Wanted: the part that holds the mower's driven front wheel and turns with the steering. Heights are from the ground, the rest from the steering axis.

The tyre is 85 mm across and 62 wide; the hub's ends are at y ±39.5. The fixed axle lies at 42.5. Its ends, 15 mm across with flats 12 apart, run from y ±46 to ±57.5, with 4.2 mm cross holes at ±52.5. They must not turn under 2.2 N m, and the wheel must come out downward.

The kingpin above has an 18 mm knurled foot from 91.5 up to a collar at 106. The motor's 3.5 mm lead leaves the left axle end on top and must reach the kingpin's 9 mm bore, safe from the tyre; its plug is 8 mm thick. A 0.8 mm steel cover under the crown shuts the lead in, with M3 screws at x 10, y 27 and x -10, y -27. A cover on each leg has one M3 screw, at height 85. The fork has the threads for all four.

Fixed stops at ±69° from straight ahead, 18° wide, radius 20.5 to 26, reach from a plate at 107 down to 99.8. Off the ground the fork sinks 4 mm, and they must still stop it. Allow 93° each way. Keep within radius 66. Load: 200 N backward on the axle. Mud. 40,000 a year.

Legs, crown, lead channel and stop make a shape that only casting gives cheaply at 40,000 a year, so the fork is die cast in A380. The kingpin's bore is finished after casting, and the screw holes are drilled in a jig.

The legs stand at y 46.5 to 57.5. Each ends in an open slot, 12.2 mm wide, which slides over the axle's flats and stops it turning; a cross screw closes it. 100 N on each leg bends it by 4.9 N m at the crown. The channelled section, almost 24 mm wide at that height, sees about 4.7 MPa there, and less with the webs beside it.

The lead climbs a channel in the outside of the left leg, passes a 10 mm window that lets its plug through, and lies in a groove under the crown. The crown is 4 mm thick, with two ribs on top, and clears the tyre by 6 mm; the heads of the lead cover's screws clear it by 3 mm.

A 30 mm boss grips the kingpin over 14.5 mm. A lug behind it, 18° wide, meets the fixed stops at 93°. Its top, at 106, overlaps them by 6.2 mm in height, and still by 2.2 mm when the fork has sunk by 4.

CAD program (FreeCAD, mm):

```python
"""Fork."""

import math
import FreeCAD as App
import Part
from FreeCAD import Vector


def tan(degrees):
    return math.tan(math.radians(degrees))


def polar(radius, degrees, x=0, y=0):
    return x + radius * math.cos(math.radians(degrees)), y + radius * math.sin(math.radians(degrees))


def oblong(x0, x1, y0, y1, r=0):
    return [(x0, y0, r), (x1, y0, r), (x1, y1, r), (x0, y1, r)]


FRONT_Z = 42.5
DRAFT = 1.5
FAR = 600
UP = Vector(0, 0, 1)
AHEAD = Vector(1, 0, 0)
LEFT = Vector(0, 1, 0)
XY = App.Placement()
XZ = App.Placement(Vector(), App.Rotation(AHEAD, 90))
YZ = App.Placement(Vector(), App.Rotation(Vector(1, 1, 1), 120))
BLEND = 1  # in the inside corners of castings
PLATE_Z = 107
KINGPIN_Z = dict(collar=106)
KINGPIN_FOOT_D = 18
STOP_LUG = 9
CROWN_Z, FORK_IN, FORK_OUT, FORK_FOOT, CROWN_HALF, PIN_Y, PIN_HOLE = (91, 95), 46.5, 57.5, 36, 25, 52.5, 4.2
LEG_SCREW_Z = 85
LEG_HALF = 11.3
LEAD_WAY = dict(wide=4.4, roof=95.6, reach=41, hump=98.8, window=10, window_z=75, notch=11)  # for the motor's lead: up the left leg, through a window, and along a groove in the crown
LEAD_COVER_SCREWS = [(10, 27), (-10, -27)]
FRONT_AXLE_D = 15
FRONT_FLATS = 12


def outline(corners, inset=0, z=0):
    """A wire of lines and arcs through corners (x, y, radius), anticlockwise, drawn in by inset."""
    spots, ends = [Vector(c[0], c[1], z) for c in corners], []
    for k, corner in enumerate(corners):
        come = (spots[k] - spots[k - 1]).normalize()
        go = (spots[(k + 1) % len(spots)] - spots[k]).normalize()
        turn = math.atan2(come.cross(go).z, come.dot(go))
        inward = Vector(-come.y - go.y, come.x + go.x, 0).normalize()
        tip = spots[k] + inward * (inset / math.cos(turn / 2))
        r = max(corner[2] - math.copysign(1, turn) * inset, 0.3) if len(corner) > 2 and corner[2] else 0
        leg = r * abs(math.tan(turn / 2))
        ends.append((tip - come * leg, tip + inward * math.copysign(r / math.cos(turn / 2) - r, turn), tip + go * leg))
    edges = []
    for k, (start, middle, end) in enumerate(ends):
        edges.append(Part.LineSegment(ends[k - 1][2], start).toShape())
        if (end - start).Length > 1e-6:
            edges.append(Part.Arc(start, middle, end).toShape())
    return Part.Wire(edges)


def taper(corners, z0, z1, inset=0, draft=DRAFT):
    """An outline at z0 that narrows toward z1."""
    return Part.makeLoft([outline(corners, inset, z0), outline(corners, inset + abs(z1 - z0) * tan(draft), z1)], True, True)


def prism(corners, z0, z1, on=XY):
    solid = Part.Face(outline(corners, 0, z0)).extrude(Vector(0, 0, z1 - z0))
    solid.Placement = on
    return solid


def block(x0=-FAR, x1=FAR, y0=-FAR, y1=FAR, z0=-FAR, z1=FAR):
    return Part.makeBox(x1 - x0, y1 - y0, z1 - z0, Vector(x0, y0, z0))


def peg(x, y, z0, z1, d, draft):
    """Diameter d at z0; it narrows toward z1 by the draft. Its seam is at +y, where a rib or the hump runs in."""
    base = Vector(x, y, z0)
    return Part.makeCone(d / 2, d / 2 - (z1 - z0) * tan(draft), z1 - z0, base).rotated(base, UP, 90)


def hole(x, y, z, way, r, depth):
    """A drill that reaches depth to both sides of its place."""
    return Part.makeCylinder(r, 2 * depth, Vector(x, y, z) - way * depth, way)


def flip(shape):
    return shape.mirror(Vector(0, 0, 0), LEFT)


def sector(r0, r1, middle, half, z0, z1):
    return taper([polar(r0, middle - half), polar(r1, middle - half), polar(r1, middle + half), polar(r0, middle + half)], z0, z1)


def lead_groove(t):
    """Under the crown, grown by t."""
    half = LEAD_WAY["wide"] / 2 + t
    return taper(oblong(-half, half, -LEAD_WAY["reach"] - t, LEAD_WAY["reach"] + t, half - 0.2), LEAD_WAY["roof"] + t, CROWN_Z[0] - 1, draft=-3)


def fork_casting():
    bottom, top = CROWN_Z
    slot, way, hump = FRONT_FLATS / 2 + 0.1, LEAD_WAY["wide"] / 2, LEAD_WAY["hump"]

    # legs
    cheek = prism([(-LEG_HALF + 1, 52), (LEG_HALF - 1, 52), (CROWN_HALF - 2, bottom - 8), (CROWN_HALF - 1, bottom + 1), (1 - CROWN_HALF, bottom + 1), (2 - CROWN_HALF, bottom - 8)], -FAR, FAR, XZ)
    web = taper(oblong(-30, 30, FORK_IN + 0.2, FORK_IN + 3.4), FORK_FOOT, bottom + 1, draft=-0.6).common(cheek)
    leg = taper(oblong(-LEG_HALF, LEG_HALF, FORK_IN, FORK_OUT, 1.5), FORK_FOOT, bottom + 1, draft=-0.6).fuse(web)
    axle = Part.makeCylinder((FRONT_AXLE_D + 0.06) / 2, 30, Vector(0, 70, FRONT_Z), Vector(0, -1, 0))
    seat = block(y0=40, y1=70, z0=FORK_FOOT - 1, z1=FRONT_Z).fuse(axle)
    recess = taper(oblong(-9, 9, FORK_IN + 4, 80), FRONT_Z, bottom, draft=0.6)
    channel = taper(oblong(-slot, slot, 40, 70), FORK_FOOT - 1, bottom, (FORK_FOOT - 1 - FRONT_Z) * tan(0.7), 0.7).common(seat.fuse(recess))
    notch_top = FRONT_Z + LEAD_WAY["notch"]
    notch = prism([(way + 0.5, FRONT_Z, 0), (way, notch_top, way - 0.3), (-way, notch_top, way - 0.3), (-way - 0.5, FRONT_Z, 0)], -70, -40, XZ)
    leg = leg.cut(channel).cut(notch)

    # crown and collar
    casting = taper(oblong(-CROWN_HALF, CROWN_HALF, -FORK_OUT - 1, FORK_OUT + 1, 9), top, bottom)
    casting = casting.fuse(peg(0, 0, top - 1, KINGPIN_Z["collar"], 30, 2)).removeSplitter()
    root = [e for e in casting.Edges if (e.CenterOfMass - Vector(0, 0, top)).Length < 0.01]
    casting = casting.makeFillet(2 * BLEND, root)
    casting = casting.fuse([leg, flip(leg), lead_groove(hump - LEAD_WAY["roof"]).common(block(z0=top - 1))]).removeSplitter()

    # ribs, screw bosses and stop lug
    rib = prism([(-54, top - 2), (54, top - 2), (54, top + 1), (34, hump), (-34, hump), (-54, top + 1)], -30, 30, YZ)
    ribs = [taper(oblong(x - 1.8, x + 1.8, -54, 54), top - 1, hump, draft=2).common(rib) for x in (-10, 10)]
    bosses = [peg(x, y, top - 1, hump, 7.4, 2) for x, y in LEAD_COVER_SCREWS]
    casting = casting.fuse(ribs + bosses).removeSplitter()
    casting = casting.fuse(sector(20.5, 24.5, 180, STOP_LUG, top - 1, PLATE_Z - 1)).removeSplitter()
    return casting.cut(lead_groove(0))


def bored(d, mouth, floor, lead=0.5):
    """A bore with a lead-in chamfer."""
    bore = Part.makeCylinder(d / 2, mouth - lead - floor, Vector(0, 0, floor))
    return bore.fuse(Part.makeCone(d / 2, d / 2 + lead, lead, Vector(0, 0, mouth - lead)))


fork = fork_casting()
fork = fork.cut(bored(KINGPIN_FOOT_D, KINGPIN_Z["collar"], CROWN_Z[0] - 1))
for side in (1, -1):
    fork = fork.cut(hole(0, side * PIN_Y, FRONT_Z, AHEAD, PIN_HOLE / 2, LEG_HALF + 1))
    fork = fork.cut(hole(0, side * (FORK_IN + 2), LEG_SCREW_Z, LEFT, 1.5, 4))
fork = fork.cut(hole(0, FORK_IN + 2, LEAD_WAY["window_z"], LEFT, LEAD_WAY["window"] / 2, 4))
for x, y in LEAD_COVER_SCREWS:
    fork = fork.cut(hole(x, y, CROWN_Z[1], UP, 1.5, 5))

result = fork
Part.show(result)
```
